In a VTOL drone's wing, a boom carrying lift rotors is held by four crosswise frames. This rib, at y = 420, supports their inner ends. Datum: x forward, z up, from the boom axis.

- Skins, inner faces: about z 26 and -23 at x 144; 30 and -26 at x 30; 6 and -20 at x -104. Leading edge x 201, trailing edge x -180. Exact curves come from the skins.
- Frames with 18 mm high tabs centred on z 0: 6 mm thick at x 144, 66 and 24; 4.76 mm at x -50.
- Spar sleeve, 28 mm, at x 45, z 6.
- Cable holes, 18 mm, at x 83 and 7, z -2.
- Cross pins, 4 mm, at x 103 and -30, z 0.
- Landing rib, 3 mm, at x -87, its tab 12 mm high at z -8.
- Landing leg's socket, bonded to the rib's inboard face from x -148 to -88.5, from skin to skin: no openings there.
- Worst frame loads, with the same thrust from the rotors at x 511 and -511: 300 N vertical at x 144, 380 N at x -50.
- Everything is bonded. 300 a year.

Ten things pass through or into this rib, so the question is how much wood is left between them. The tightest strips are 3.9 mm, between the spar hole and the frame slots on either side of it. I accept that because the sleeve and tabs are bonded in and fill their holes.

The material is 3 mm birch plywood, laser-cut, which places all the holes in one setting. Slots are 0.15 mm wider and 0.2 mm higher than their tabs; the spar and pin holes have 0.1 mm of play. These fits let the rib act as its own jig.

At the front frame 300 N passes into the slot's edges, (18 + 6) x 2 x 3 = 144 mm² of glue, at about 2 MPa. The rearmost frame is the harder case, as its rotor has the longer lever, 535 / 74 against 445 / 78: 380 N on (18 + 4.76) x 2 x 3 = 137 mm² is 2.8 MPa. Epoxy in birch bears several times that.

I cut a single lightening window, x 112 to 135, and keep about 9 mm of wood above and below it. The outline leaves 0.15 mm for glue at the skins.

The model, in build123d:

```python
"""Boom rib."""

import math
from functools import cache
from build123d import *

HALF_SPAN = 1500
BOOM_Y = 450
STATIONS = (0.15, 0.45, 0.8)
WING_ROWS = [
    (0, 612, -98, -306, -36, 69, 94, 66, 74, 116, 89),
    (32, 594, -100, -301, -35, 72, 95, 64, 70, 114, 87),
    (62, 549, -93, -271, -28, 68, 89, 55, 67, 112, 82),
    (86, 487, -80, -250, -24, 63, 81, 45, 68, 103, 68),
    (106, 420, -65, -234, -23, 60, 73, 36, 62, 77, 47),
    (126, 353, -46, -219, -24, 55, 64, 30, 44, 44, 27),
    (152, 285, -25, -201, -25, 47, 52, 25, 33, 26, 15),
    (190, 237, -10, -184, -25, 39, 43, 23, 26, 18, 9),
    (250, 214, -6, -176, -24, 36, 41, 22, 22, 17, 7),
    (350, 207, -5, -178, -21, 34, 41, 22, 19, 17, 6),
    (502, 194, -2, -182, -15, 32, 42, 22, 18, 16, 5),
    (700, 166, 0, -193, -9, 27, 36, 17, 14, 12, 3),
    (900, 133, 6, -198, 3, 23, 30, 14, 11, 8, 2),
    (1100, 88, 15, -202, 15, 19, 24, 12, 8, 6, 2),
    (1280, 23, 26, -206, 26, 15, 19, 10, 6, 4, 2),
    (1390, -42, 34, -211, 33, 11, 14, 7, 5, 4, 2),
    (1450, -106, 37, -218, 37, 7, 9, 5, 4, 3, 2),
    (1482, -178, 48, -239, 48, 4, 5, 3, 3, 3, 2),
    (HALF_SPAN, -233, 64, -258, 64, 2, 2, 1, 2, 2, 1),
]
TAIL_TOP_Y = 126
TAIL_TOP_Z = 261
TAIL_BLEND = 10  # the top runs round into each slope over so much to either side of their corner
TAIL_SLOPE = math.atan2(TAIL_TOP_Z, BOOM_Y - TAIL_TOP_Y)
TAIL_ROWS = [
    (TAIL_TOP_Y, -874, TAIL_TOP_Z, -1044, TAIL_TOP_Z, 7, 8, 4, 7, 8, 4),
    (BOOM_Y, -839, 0, -1091, 0, 16, 18, 8, 16, 18, 8),
]
SKIN, EDGE, LAND = 1.25, 2, 3.5  # wall, trailing edge, and the bonded seam at the leading edge
BOND = 0.15
NACELLE_R = 31
NACELLE_FADE = 14
WING, TAIL = "wing", "tail"
UPPER = 1
LOWER = -1
PLY = 3
THICK_PLY = 6
SLOT = 3.15
BOOM_RIB_Y = 420
SPAR_X = 45
SPAR_Z = 6
SPAR_D = 28
FRONT_CABLE_X = 83
REAR_CABLE_X = 7
CABLE_Z = -2
CABLE_HOLE_D = 18
FRONT_BOOM_X = 98
STUB_X = -25
SOCKET_FRAME_X, SOCKET_FRAME = (66, 144, 24, -50), (THICK_PLY, THICK_PLY, THICK_PLY, 4.76)  # the last, where the wing is thin, is aluminium
CROSS_PIN_D, CROSS_PIN_IN = 4, 5
CROSS_PIN_X = (FRONT_BOOM_X + CROSS_PIN_IN, STUB_X - CROSS_PIN_IN)
LEG_RIB_X = -87
LEG_RIB_TAB = (-8, 12)
FIT = 0.1


def halve(holds, low, high):
    """Where, between low and high, a condition stops holding."""
    for _ in range(26):
        middle = (low + high) / 2
        low, high = (middle, high) if holds(middle) else (low, middle)
    return middle


def steered(u):
    """The wing's section at row number u: the rows steer it as the points of a B-spline do, which keeps the skin fair."""
    rows = [(-WING_ROWS[1][0], *WING_ROWS[1][1:]), *WING_ROWS, [2 * a - b for a, b in zip(WING_ROWS[-1], WING_ROWS[-2])]]
    k = min(max(int(u), 0), len(rows) - 4)
    t = u - k
    weights = ((1 - t) ** 3, 3 * t**3 - 6 * t * t + 4, 3 * t * (1 + t - t * t) + 1, t**3)
    return [sum(w * v for w, v in zip(weights, column)) / 6 for column in zip(*rows[k : k + 4])]


@cache
def row_at(kind, y):
    if kind == WING:
        return steered(halve(lambda u: steered(u)[0] < abs(y), -0.5, len(WING_ROWS) - 0.5))[1:]
    (top, foot), out = TAIL_ROWS, abs(y) - TAIL_TOP_Y
    out = (out + TAIL_BLEND) ** 2 / (4 * TAIL_BLEND) if abs(out) < TAIL_BLEND else max(out, 0)
    return [p + (q - p) * out / (foot[0] - top[0]) for p, q in zip(top[1:], foot[1:])]


def skin_point(kind, y, t):
    """The outside at y: t runs from -1, the trailing edge below, over 0, the leading edge, to 1 above."""
    x0, z0, x1, z1, *heights = row_at(kind, y)
    s, form = 1 - math.cos(t * math.pi / 2), lambda s: math.sqrt(s) * (1 - s)
    full = sum(h / form(a) * math.prod((s - b) / (a - b) for b in STATIONS if b != a) for a, h in zip(STATIONS, heights[:3] if t > 0 else heights[3:]))
    nacelle = (kind == WING) * NACELLE_R * math.exp(-abs(y / (NACELLE_R + 3)) ** 2.6) * s**NACELLE_FADE
    edge = EDGE / 2 / (math.cos(TAIL_SLOPE) if kind == TAIL else 1)
    return x0 + (x1 - x0) * s, z0 + (z1 - z0) * s + math.copysign(full * form(s) + edge * s + nacelle, t)


def under_skin(kind, y, t, depth):
    """The point of the section at y that lies so deep under the outside."""
    x, z = skin_point(kind, y, t)
    (xa, za), (xb, zb) = skin_point(kind, y, t - 0.002), skin_point(kind, y, t + 0.002)
    run = math.hypot(xb - xa, zb - za)
    nx, nz = (za - zb) / run, (xb - xa) / run
    (xa, za), (xb, zb) = skin_point(kind, abs(y), t), skin_point(kind, abs(y) + 0.1, t)
    depth *= math.hypot(1, ((xb - xa) * nx + (zb - za) * nz) / 0.1)
    return x + nx * depth, z + nz * depth


def skin_z(kind, x, y, side, depth=0):
    """Height at x, y of the upper or lower skin, at that depth under its outside."""
    return under_skin(kind, y, side * halve(lambda t: under_skin(kind, y, side * t, depth)[0] > x, 0.01, 0.999), depth)[1]


def spot(place, x=0, y=0, z=0):
    return (place * Pos(x, y, z)).position


def reach(kind, place, x, y, side, depth):
    """How far along a place's z axis, from its point x, y, a skin lies."""
    rise, z = Plane(place).z_dir.Z, 0
    for _ in range(1 if rise > 0.9999 else 4):
        point = spot(place, x, y, z)
        z += (skin_z(kind, point.X, point.Y, side, depth) - point.Z) * rise
    return z


def between_skins(kind, place, us, thick, gap=BOND):
    """The upper and the lower edge of a plate that stands on a place's x-z plane between two skins."""
    edge = lambda u, side: side * min(side * reach(kind, place, u, y, side, SKIN + gap) for y in (-thick / 2, thick / 2))
    return [[(u, edge(u, side)) for u in us] for side in (UPPER, LOWER)]


def spread(start, stop, count=18):
    """Steps from start to stop, closer at both ends."""
    return [start + (stop - start) * (0.3 * k / count + 0.35 * (1 - math.cos(math.pi * k / count))) for k in range(count + 1)]


ON_PLATE = Plane.XZ  # every flat piece lies on it, with half its thickness to each side


def plate_face(top, bottom):
    ends = [Edge.make_line(top[k], bottom[k]) for k in (0, -1)]
    return Face(Wire([Edge.make_spline([Vector(p) for p in edge]) for edge in (top, bottom)] + ends))


def flat(sketch, thick):
    with BuildPart() as plate:
        extrude(ON_PLATE * sketch, thick / 2, both=True)
    return plate.part


def rib_face(kind, y, front=None, back=None, thick=PLY):
    faces = [row_at(kind, y + d) for d in (-thick / 2, thick / 2)]
    front = front or min(row[0] for row in faces) - 2.5 * LAND
    back = back or max(row[2] for row in faces) + 6 * LAND
    return plate_face(*between_skins(kind, Pos(0, y, 0), spread(front, back), thick))


def lighten(kind, y, spans, web=7):
    """Round-ended windows between the x of each span, a web clear of both skins."""
    for x0, x1 in spans:
        levels = [[skin_z(kind, x, y, side, SKIN) for x in (x0 + 4, x1 - 4)] for side in (UPPER, LOWER)]
        top, bottom = min(levels[0]) - web, max(levels[1]) + web
        with Locations(((x0 + x1) / 2, (top + bottom) / 2)):
            RectangleRounded(x1 - x0, top - bottom, min(x1 - x0, top - bottom, 24) * 0.45, mode=Mode.SUBTRACT)


def holes(*spots):
    for x, z, d in spots:
        with Locations((x, z)):
            Circle(d / 2, mode=Mode.SUBTRACT)


def slots(*spots, mode=Mode.SUBTRACT):
    for x, z, length, height in spots:
        with Locations((x, z)):
            Rectangle(length, height, mode=mode)


SPAR_HOLE = (SPAR_X, SPAR_Z, SPAR_D + FIT)
CROSS_PIN_HOLES = [(x, 0, CROSS_PIN_D + FIT) for x in CROSS_PIN_X]
CABLE_HOLES = [(x, CABLE_Z, CABLE_HOLE_D) for x in (FRONT_CABLE_X, REAR_CABLE_X)]
FRAME_TAB = 18
FRAME_SLOTS = [(x, 0, thick + SLOT - PLY, FRAME_TAB + 0.2) for x, thick in zip(SOCKET_FRAME_X, SOCKET_FRAME)]
LEG_RIB_SLOT = (LEG_RIB_X, LEG_RIB_TAB[0], SLOT, LEG_RIB_TAB[1] + 0.2)


@cache
def make_boom_rib():
    with BuildSketch() as outline:
        add(rib_face(WING, BOOM_RIB_Y))
        holes(SPAR_HOLE, *CABLE_HOLES, *CROSS_PIN_HOLES)
        slots(*FRAME_SLOTS, LEG_RIB_SLOT)
        lighten(WING, BOOM_RIB_Y, ((112, 135),), 9)
    return flat(outline.sketch, PLY)


result = make_boom_rib()
```
